- Carries the rotor of a drone's lift motor in its bearings and passes the propeller's lift to them. Torque goes from magnets to propeller without it.
- Datum: the lower face of the lower bearing; heights upward.
- Two 688 bearings, 8 mm bore, at 0 to 5 and 17 to 22 mm.
- An aluminium rotor cap with an 8 mm bore sits from 22 to 30.5 mm and must never slip.
- On it lies a propeller hub 6 mm thick with an 11.2 mm centre hole, which needs centring.
- 5 mm are free below the lower bearing.
- Lift 118 N upward, up to 6,500 rpm.
- The operator pulls the rotor out of its bearings in the field, without a press.
- Wet, dusty, washed daily. 3,600 a year.

One end has to stay put and the other has to come out by hand, so the shaft has two diameters. Through the bearings it is ground to 7.99 mm, a push fit; in the cap it is 8.03 mm, a press fit. Both are ground in one plunge, so they stay concentric. I turn it from 303 stainless bar, which cuts freely and stands the washing.

The lift pulls the cap upward, so the top ends in a head, 11.18 mm across and 2 mm thick, that the cap bears against. The same head centres the hub, so it is ground in the same plunge. A plain 11 mm head would leave 0.1 mm all round in the 11.2 mm hole, and that far off centre, each 100 g of propeller pulls sideways with 4.6 N at 6,500 rpm. I ask the hub's designer to hold the finished hole between 11.20 and 11.22 mm, which leaves 0.01 to 0.02 mm all round and at most 0.9 N.

Below, a groove takes a size 6 retaining clip under the lower bearing, with 0.2 mm of end play: 0.15 mm between groove and bearing, and 0.05 mm that the 0.7 mm clip has in its groove. The groove's 6 mm core sees 118 / 28 = 4 MPa. The shaft ends 2.5 mm below the bearing, within the free space, and a small chamfer leads it into the bearings.

CAD program (CadQuery, mm):

```python
"""Motor shaft. Its head takes the lift and centres the hub; z = 0 lies 10.5 below the lower face of the lower bearing"""

import cadquery as cq

BEARING_W = 5
SHAFT_D = 8
JOURNAL_D = SHAFT_D - 0.01  # ground to g6: a push fit in the bearings
LOWER_BEARING = 10.5
UPPER_BEARING = 27.5
END_PLAY = 0.15
BELL_TOP = 41
SHAFT_END = 8
SHAFT_HEAD = 2
SHAFT_HEAD_D = 11.18  # ground with the journal, to centre the hub's 11.2 hole


def spin(profile):
    """Revolves (diameter, distance along the axis) pairs about Z."""
    points = [(d / 2, h) for d, h in profile]
    return cq.Workplane("XZ").polyline(points).close().revolve(360, (0, 0, 0), (0, 1, 0))


CLIP_GROOVE = (6, LOWER_BEARING - END_PLAY - 0.75, LOWER_BEARING - END_PLAY)  # DIN 6799 size 6
SHAFT_OUTSIDE = [(SHAFT_D - 1, SHAFT_END), (JOURNAL_D, SHAFT_END + 0.5), (JOURNAL_D, UPPER_BEARING + BEARING_W), (SHAFT_D + 0.03, UPPER_BEARING + BEARING_W + 0.5), (SHAFT_D + 0.03, BELL_TOP),
                 (SHAFT_HEAD_D, BELL_TOP), (SHAFT_HEAD_D, BELL_TOP + SHAFT_HEAD)]

groove, low, high = CLIP_GROOVE
shaft = spin([(0, SHAFT_END), *SHAFT_OUTSIDE, (0, BELL_TOP + SHAFT_HEAD)])
shaft = shaft.cut(spin([(groove, low), (SHAFT_D + 1, low), (SHAFT_D + 1, high), (groove, high)]))

result = shaft
```
